The middle section of a servo motor's body holds the stator core and joins the front flange to a rear bracket, 90 mm apart. From its front face, it takes a flange spigot for a 71 mm bore, 4.8 mm long; the core, 72.1 mm across and 64 long, starting at 15.5; and at the rear a 5 mm spigot for a 72 mm bore. Both spigots carry O-rings. Seen from the rear with y up, four M4 tie bolts run through at (−19.5, 34.5) and its quarter turns. Dowels of 3 mm enter 4 mm in front at (13.5, −36.4) and 4.75 mm behind at (−14.5, −36.6).

It must stay within 80 mm square and let 10 mm wide bolt heads pass at the corners, 45 mm from the axis. The core puts 7.16 N m into it, at up to 80 K above room temperature. Make 20,000 a year.

The section is constant over 90 mm, so it is extruded in 6063. The long tie-bolt passages then come as 4.6 mm voids and need no deep drilling. Four more voids mirror them.

Each corner is relieved 15 × 15 mm with a 7 mm radius. That leaves 6.75 mm round each mounting bolt's axis, enough for its head, and 2.25 mm of wall outside the core.

Both bores are cut in one chucking, so the two spigots share an axis. The step from 71 to 72 mm at 15.5 stops the core. The core is shrunk in with 0.1 mm of interference. Aluminium outgrows steel by 72 × 80 × 11.4 × 10⁻⁶ ≈ 0.07 mm, so about 0.03 mm still grips when hot.

Lead-ins 0.3 mm deep and 0.8 long spare the O-rings. The dowel holes are 3.1 mm, a slip fit, because the dowels only clock the parts.

The model, in CadQuery:

```python
"""Frame."""

import math
import cadquery as cq

SIDE = 80
HALF = SIDE / 2
RELIEF, RELIEF_R = 15, 7  # corner reliefs, for a key on the mounting bolts
EDGE_R = 2
NECK_L = 15
FRAME_L = 90
S_FRAME = NECK_L
EAR = (19.5, 34.5)  # a screw's place beside a corner relief
DOWEL_SLIP = 3.1
FLANGE_DOWEL = (13.5, -36.4)
BRACKET_DOWEL = (-14.5, -36.6)
DOWEL_DEEP = 5.5
DRILL_POINT = 140
FRONT_BORE, CORE_BORE = 71, 72
FRAME_VOID = 4.6
S_STACK = 30.5


def turned_by(point, angle):
    c, s = math.cos(math.radians(angle)), math.sin(math.radians(angle))
    return (point[0] * c - point[1] * s, point[0] * s + point[1] * c)


QUARTERS = range(0, 360, 90)
COVER_SCREWS = [turned_by(EAR, a) for a in QUARTERS]
TIE_BOLTS = [turned_by((-EAR[0], EAR[1]), a) for a in QUARTERS]


def round_feature(points):
    """A round feature about Z, from its (r, z) profile."""
    return cq.Workplane("XZ").polyline(points).close().revolve(360, (0, 0), (0, 1))


def body():
    """The square with its four corner reliefs."""
    step = HALF - RELIEF
    centered = (True, True, False)
    wide = cq.Workplane("XY").box(SIDE, 2 * step, FRAME_L, centered=centered).edges("|Z").fillet(EDGE_R)
    tall = cq.Workplane("XY").box(2 * step, SIDE, FRAME_L, centered=centered).edges("|Z").fillet(EDGE_R)
    inner = cq.selectors.BoxSelector((-step - 1, -step - 1, 0), (step + 1, step + 1, FRAME_L))
    return wide.union(tall).edges("|Z").edges(inner).fillet(RELIEF_R)


def dowel_hole(diameter):
    """A blind hole that runs from z = 0 down, with the drill's point."""
    point = diameter / 2 / math.tan(math.radians(DRILL_POINT / 2))
    return round_feature([(0, 0), (diameter / 2, 0), (diameter / 2, -DOWEL_DEEP), (0, -DOWEL_DEEP - point)])


FRAME_SHOULDER = S_STACK - S_FRAME
LEAD_IN = (0.3, 0.8)  # for the O-rings
FRAME_BORE = [(CORE_BORE / 2 + LEAD_IN[0], FRAME_L), (CORE_BORE / 2, FRAME_L - LEAD_IN[1]), (CORE_BORE / 2, FRAME_SHOULDER), (FRONT_BORE / 2, FRAME_SHOULDER),
              (FRONT_BORE / 2, LEAD_IN[1]), (FRONT_BORE / 2 + LEAD_IN[0], 0)]

frame = (
    body()
    .faces(">Z").workplane(origin=(0, 0, FRAME_L))
    .pushPoints(TIE_BOLTS + COVER_SCREWS)
    .hole(FRAME_VOID)  # extruded voids, four of them for the tie bolts
    .cut(round_feature([(0, FRAME_L), *FRAME_BORE, (0, 0)]))
    .cut(dowel_hole(DOWEL_SLIP).rotate((0, 0, 0), (1, 0, 0), 180).translate((*FLANGE_DOWEL, 0)))
    .cut(dowel_hole(DOWEL_SLIP).translate((*BRACKET_DOWEL, FRAME_L)))
)

result = frame
```
